This case joins a steering servo's upper and bottom cases and carries motor, gears and sensor; 5,000 a year. In mm from the base's centre (x along, z up), it meets 40.5×21 cases at z=4.4 and 11.4, each with a 38.7×19 room, corners cut 5.55, and M2 screws on 35.8×16.3; at x=−9.85 it holds a hot 17×4.5 stator (top z=10.1, notched 3.6 round x=−0.4), coil ends to 11.4, an end cap below with a 2.8 lug at x=−1.55 up to z=4.2, a 5×2 bearing to 12, and, above a pinion ending at 13.9, a 2 mm pin from 15 inside a turning bell of 8.6 bore, its roof at 17.8 on a 0.3 washer. At x=−0.4 stand a 2 mm pin from z=9.3 (210 N) and a 16 mm wheel at 12.7–13.5; at x=10.6 an 11×3 bearing on z=9.5 (280 N), a potentiometer under 7.4 (7.54×0.8 spigot, M1.6 screws at y=±7), and a lug 2.4 wide, 7.2 long, above z=12.8 on a wheel whose rim starts at 15.2, stopped at ±90° from +x under 2.94 N m; an 8.8×4.2 cable flange, 2 thick and with its top at z=5.2, fills the +x end.

Motor heat has to leave through this piece and its seats lie on both faces, so it is milled from both sides in 6061-T6 and anodised.

The gear deck rises 1.1 mm into the upper case with 0.015 mm of play a side. Its slanted corners are relieved, so only sides and ends locate. A looser lip, 0.05 mm a side, enters the bottom case.

The boss round the centre pin runs down into the motor bore and keys the stator's notch. It leaves 0.8 mm of wall round the pin, and the deck over the coils is 0.7 to 0.8 mm thick.

An 8.0 mm hood carries the second pin above the pinion. It clears the bell by 0.3 mm and is slotted for the wheel.

Two stop blocks end 1.2 mm short of the output axis, half the lug's width. They touch it over 1.4 × 2.1 mm. At a mean radius of 6.5 mm the force is 450 N, or about 155 MPa, which the aluminium bears.

The model, in FreeCAD:

```python
"""Middle case."""

import math
import FreeCAD as App
import Part
from FreeCAD import Vector

BODY_L = 40.5
BODY_W = 21.0
CORNER_R = 1.0
SEAM_LOW = 4.4
SEAM_HIGH = 11.4
SEAM_BREAK = 0.15
SCREW_PITCH = (35.8, 16.3)
SCREW_HOLE = 2.4
ROOM_L, ROOM_W, ROOM_CUT, ROOM_R = 38.7, 19.0, 5.55, 2.2  # the eight-sided room that all three share
SPIGOT_PLAY, LIP_PLAY = 0.015, 0.05  # a side: the gear deck in the upper case, the lip in the bottom case
SPIGOT_RELIEF = 0.15  # at the deck's four slanted corners, so that only its sides and ends locate
LIP_H, LIP_WALL, LEAD_IN = 0.8, 0.85, 0.3
POCKET_R = 1.6
TRAY_TONGUE = 9.2
DECK_Z = 12.5  # the gear deck on the middle case
HOOD_D, HOOD_Z, HOOD_FRONT = 8.0, 17.5, 2.6
HOOD_SLOT_H, HOOD_SLOT_D, HOOD_SLOT_REACH = 1.7, 16.0, 0.3
FIRST_SLIDE = 1.3
PINION_ROOM_D = 4.4
BLOCK_X, BLOCK_Y, BLOCK_Z, BLOCK_CLEAR_D = 4.6, (5.8, 8.0), 14.9, 16.5  # two stop blocks on the gear deck
SENSOR_ROOM_X, SENSOR_Z = -0.4, 7.4
WELL, WELL_AT, WELL_Z = (6.0, 5.0), (1.4, 5.4), 8.3  # two pockets in the gear deck


class Gear:
    def __init__(self, module, teeth):
        self.pitch_d = module * teeth


FINE_PINION, FINE_WHEEL = Gear(0.3, 11), Gear(0.3, 52)  # first and second mesh; 0.3 is the finest hob
THIRD_PINION, FINAL_WHEEL = Gear(0.5, 11), Gear(0.5, 33)
OUTPUT_X = 10.6
CENTRE_X = OUTPUT_X - (THIRD_PINION.pitch_d + FINAL_WHEEL.pitch_d) / 2
MOTOR_X = CENTRE_X - (FINE_PINION.pitch_d + FINE_WHEEL.pitch_d) / 2  # the second pin stands over the motor
PIN_SEAT_D = 2.01
CENTRE_PIN_Z = 9.3
SECOND_PIN_Z = 15.0
WASHER_SEAT_D, WASHER_Z = 5.1, 12.4  # the first gear's washer lies in a recess


class Bearing:
    def __init__(self, bore, outside, width):
        self.bore = bore
        self.outside = outside
        self.width = width


LOWER_BEARING, LOWER_BEARING_Z = Bearing(5, 11, 3), 9.5  # ISO 618/5: an open 685, narrower than the shielded one
STOP_W = 2.4
STATOR_D = 17.0
STATOR_Z = 5.6
STACK = 4.5
MOTOR_KEY_D, MOTOR_KEY_Z = 3.6, 5.8  # the boss round the centre pin runs down the motor bore and keys the stator
COIL_ROOM_D, COIL_ROOM_Z, BEARING_BOSS_D = 14.7, 11.7, 6.7
GLUE = 0.03  # on the diameter
MOTOR_BEARING, MOTOR_BEARING_Z = Bearing(1.5, 5, 2), (3.5, 10.0)  # 691X
CAP_LUG_R = 8.3
CAP_NOTCH_W = 3.0
POT_EAR_PITCH = 14.0
POT_PILOT_D = 7.6
POT_SCREW_D = 1.6
POT_TAP_D, POT_THREAD, POT_DRILLED = 1.25, 3.0, 4.0
BOOT_FLANGE_L = 2.0
FLANGE_ROOM_Z = 5.3
LIP_Z = SEAM_LOW - LIP_H
STATOR_TOP = STATOR_Z + STACK


def corners(pitch):
    return [(sx * pitch[0] / 2, sy * pitch[1] / 2) for sx, sy in ((1, 1), (-1, 1), (-1, -1), (1, -1))]


def rounded(points, r):
    """A convex polygon with all its corners rounded."""
    points = [Vector(x, y, 0) for x, y in points]
    arcs = []
    for before, corner, after in zip(points[-1:] + points[:-1], points, points[1:] + points[:1]):
        u = (before - corner).normalize()
        v = (after - corner).normalize()
        half = u.getAngle(v) / 2
        reach = r / math.tan(half)
        middle = corner + (u + v).normalize() * (r / math.sin(half) - r)
        arcs.append(Part.Arc(corner + u * reach, middle, corner + v * reach))
    edges = []
    for arc, following in zip(arcs, arcs[1:] + arcs[:1]):
        edges.append(arc.toShape())
        edges.append(Part.LineSegment(arc.EndPoint, following.StartPoint).toShape())
    return Part.Face(Part.Wire(edges))


def rounded_rectangle(length, width, r, x=0.0, y=0.0):
    return rounded([(x + cx, y + cy) for cx, cy in corners((length, width))], r)


def prism(outline, low, high):
    return outline.translated(Vector(0, 0, low)).extrude(Vector(0, 0, high - low))


def cylinder(d, x, low, high, y=0.0):
    return Part.makeCylinder(d / 2, high - low, Vector(x, y, low))


def edges_at(shape, z):
    return [e for e in shape.Edges if abs(e.CenterOfMass.z - z) < 1e-5]


def lead_in(d, x, z, way):
    """The chamfer at the mouth of a bore on the centre plane; way is 1 if the bore runs up from z, -1 if down."""
    return Part.makeCone(d / 2 + LEAD_IN, d / 2 - LEAD_IN, 2 * LEAD_IN, Vector(x, 0, z), Vector(0, 0, way))


def room_corners(inset=0.0, relief=0.0):
    """Eight-sided, so that metal stays round the four case screws."""
    x, y = ROOM_L / 2 - inset, ROOM_W / 2 - inset
    cut = ROOM_CUT + relief - inset * (2 - math.sqrt(2))
    return [
        (x - cut, -y), (x, cut - y), (x, y - cut), (x - cut, y),
        (cut - x, y), (-x, y - cut), (-x, cut - y), (cut - x, -y),
    ]


def stator_outline(play=0.0):
    """Round about the motor's axis, with a notch behind the tooth that faces the centre pin."""
    outer_r = (STATOR_D + play) / 2
    notch_r = (MOTOR_KEY_D + GLUE - play) / 2
    r = POCKET_R + (play - GLUE) / 2
    notch_x = CENTRE_X - MOTOR_X
    # centre of the rounding between circle and notch
    x = (notch_x**2 + (outer_r - r)**2 - (notch_r + r)**2) / (2 * notch_x)
    centre = Vector(x, math.sqrt((outer_r - r)**2 - x**2), 0)
    to_outer = Vector(centre).normalize()
    to_notch = (Vector(notch_x, 0, 0) - centre).normalize()
    a = centre + to_outer * r
    b = centre + (to_outer + to_notch).normalize() * r
    c = centre + to_notch * r
    a2, b2, c2 = [Vector(p.x, -p.y, 0) for p in (a, b, c)]
    arcs = [
        Part.Arc(a, Vector(-outer_r, 0, 0), a2),
        Part.Arc(a2, b2, c2),
        Part.Arc(c2, Vector(notch_x - notch_r, 0, 0), c),
        Part.Arc(c, b, a),
    ]
    return Part.Face(Part.Wire([arc.toShape() for arc in arcs]))


def sensor_room_outline():
    y = ROOM_W / 2 - LIP_WALL
    return rounded(room_corners(LIP_WALL)[:4] + [(SENSOR_ROOM_X, y), (SENSOR_ROOM_X, -y)], ROOM_R)


def hood():
    front = Part.makeBox(HOOD_D, HOOD_D, HOOD_Z - DECK_Z, Vector(MOTOR_X + HOOD_FRONT, -HOOD_D / 2, DECK_Z))
    return cylinder(HOOD_D, MOTOR_X, DECK_Z, HOOD_Z).cut(front)


def stop_block(side):
    """One of the two blocks that the output's lug meets, hollowed where the first wheel passes."""
    low_y = BLOCK_Y[0] if side > 0 else -BLOCK_Y[1]
    block = Part.makeBox(
        OUTPUT_X - STOP_W / 2 - BLOCK_X, BLOCK_Y[1] - BLOCK_Y[0], BLOCK_Z - DECK_Z, Vector(BLOCK_X, low_y, DECK_Z)
    )
    return block.cut(cylinder(BLOCK_CLEAR_D, CENTRE_X + FIRST_SLIDE, DECK_Z - 1, BLOCK_Z + 1))


def flange_room_outline():
    """The +x end, where the cable flange stands."""
    return rounded_rectangle(2 * BOOT_FLANGE_L, TRAY_TONGUE, POCKET_R, ROOM_L / 2 - BOOT_FLANGE_L)


case = prism(rounded_rectangle(BODY_L, BODY_W, CORNER_R), SEAM_LOW, SEAM_HIGH)
case = case.makeChamfer(SEAM_BREAK, edges_at(case, SEAM_LOW) + edges_at(case, SEAM_HIGH))
# the gear deck and the lip below it locate the other two cases
deck = prism(rounded(room_corners(SPIGOT_PLAY, SPIGOT_RELIEF), ROOM_R), SEAM_HIGH, DECK_Z)
deck = deck.makeChamfer(LEAD_IN, edges_at(deck, DECK_Z))
lip = prism(rounded(room_corners(LIP_PLAY), ROOM_R), LIP_Z, SEAM_LOW)
lip = lip.makeChamfer(LEAD_IN, edges_at(lip, LIP_Z))
case = case.fuse(deck).fuse(lip)
# hood over the motor pinion, slotted for the first wheel; it carries the second pin
slot = cylinder(HOOD_SLOT_D, CENTRE_X - HOOD_SLOT_REACH, DECK_Z, DECK_Z + HOOD_SLOT_H)
case = case.fuse(hood().cut(slot))
# stop blocks, pin seats and the washer's recess
for side in (-1, 1):
    case = case.fuse(stop_block(side))
case = case.removeSplitter()
cuts = []
for d, x, z in ((PIN_SEAT_D, CENTRE_X, CENTRE_PIN_Z), (PIN_SEAT_D, MOTOR_X, SECOND_PIN_Z), (WASHER_SEAT_D, CENTRE_X, WASHER_Z)):
    cuts.append(cylinder(d, x, z, HOOD_Z))
# motor bore with its key, room for the coil ends, bearing seat
seat_top = MOTOR_BEARING_Z[1] + MOTOR_BEARING.width
for d, top in ((STATOR_D + GLUE, MOTOR_KEY_Z), (MOTOR_BEARING.outside, seat_top), (PINION_ROOM_D, DECK_Z + HOOD_SLOT_H)):
    cuts.append(cylinder(d, MOTOR_X, LIP_Z, top))
cuts.append(prism(stator_outline(GLUE).translated(Vector(MOTOR_X, 0, 0)), MOTOR_KEY_Z, STATOR_TOP))
coil_room = cylinder(COIL_ROOM_D, MOTOR_X, STATOR_TOP, COIL_ROOM_Z)
cuts.append(coil_room.cut(cylinder(BEARING_BOSS_D, MOTOR_X, STATOR_TOP, COIL_ROOM_Z)))
cuts.append(Part.makeBox(
    2 * CAP_NOTCH_W, CAP_NOTCH_W, LIP_H, Vector(MOTOR_X + CAP_LUG_R - CAP_NOTCH_W, -CAP_NOTCH_W / 2, LIP_Z)
))
# sensor room, room for the cable flange, pilot bore and seat of the lower output bearing
cuts.append(prism(sensor_room_outline(), LIP_Z, SENSOR_Z))
cuts.append(prism(flange_room_outline(), LIP_Z, FLANGE_ROOM_Z))
cuts.append(Part.makeBox(
    2 * BOOT_FLANGE_L, TRAY_TONGUE, LIP_H, Vector(ROOM_L / 2 - BOOT_FLANGE_L, -TRAY_TONGUE / 2, LIP_Z)
))
for d, z in ((POT_PILOT_D, SENSOR_Z), (LOWER_BEARING.outside, LOWER_BEARING_Z)):
    cuts.append(cylinder(d, OUTPUT_X, z, DECK_Z))
for side in (-1, 1):
    y = side * POT_EAR_PITCH / 2
    cuts.append(cylinder(POT_SCREW_D, OUTPUT_X, SENSOR_Z, SENSOR_Z + POT_THREAD, y))
    cuts.append(cylinder(POT_TAP_D, OUTPUT_X, SENSOR_Z, SENSOR_Z + POT_DRILLED, y))
for side in (-1, 1):
    cuts.append(prism(rounded_rectangle(*WELL, ROOM_R, WELL_AT[0], side * WELL_AT[1]), WELL_Z, DECK_Z))
cuts += [
    lead_in(STATOR_D + GLUE, MOTOR_X, LIP_Z, 1), lead_in(MOTOR_BEARING.outside, MOTOR_X, STATOR_TOP, 1),
    lead_in(LOWER_BEARING.outside, OUTPUT_X, DECK_Z, -1),
    lead_in(PIN_SEAT_D, MOTOR_X, HOOD_Z, -1), lead_in(PIN_SEAT_D, CENTRE_X, WASHER_Z, -1),
]
for x, y in corners(SCREW_PITCH):
    cuts.append(cylinder(SCREW_HOLE, x, LIP_Z, HOOD_Z, y))
for tool in cuts:
    case = case.cut(tool)

result = case.removeSplitter()
Part.show(result)
```
